- Warns people who touch or open a small servo motor, which gets hot and carries 200 V.
- Sits on the motor's flat side, a glossy thermoset moulding. The free flat is 44 mm long and 30 mm high.
- The triangular warning sign must stand at least 11 mm high to be read at arm's length.
- Surface up to about 90 °C; oil mist and wiping with cleaners.
- Motors stand side by side with less than 5 mm between them, so it may rise no more than 0.5 mm.
- Must last as long as the motor; 120,000 a year.

Heat and oil rule out paper, so I use polyester film with its own adhesive. It is 0.1 mm thick, which hardly touches the gap between motors and leaves little edge to catch a cloth.

The label takes the shape of the sign itself, an equilateral triangle with 15.4 mm sides, on a yellow ground. Its outline then warns even when the print is worn, and no film is spent on a border.

The corners have 0.6 mm radii, because sharp points are where a label starts to peel. After rounding it stands 12.7 mm high, above the 11 mm asked, and it fits the flat with room to spare.

A steel-rule die cuts the outline from printed sheet. How well the adhesive holds on the glossy moulding at 90 °C with oil has to be tested.

The model, in FreeCAD:

```python
"""Warning label."""

import math
import FreeCAD as App
import Part
from FreeCAD import Vector

LABEL_T, LABEL_R = 0.1, 0.6
WARNING_SIDE = 15.4


def circle_of(radius, angles):
    return [
        Vector(radius * math.cos(math.radians(a)), radius * math.sin(math.radians(a)), 0)
        for a in angles
    ]


def warning_corners():
    return circle_of(WARNING_SIDE / math.sqrt(3), (90, 210, 330))


corners = warning_corners()
outline = Part.makePolygon(corners + corners[:1])
label = Part.Face(outline).extrude(Vector(0, 0, LABEL_T))

upright_edges = [e for e in label.Edges if abs(e.CenterOfMass.z - LABEL_T / 2) < 1e-4]
label = label.makeFillet(LABEL_R, upright_edges)

result = label
Part.show(result)
```
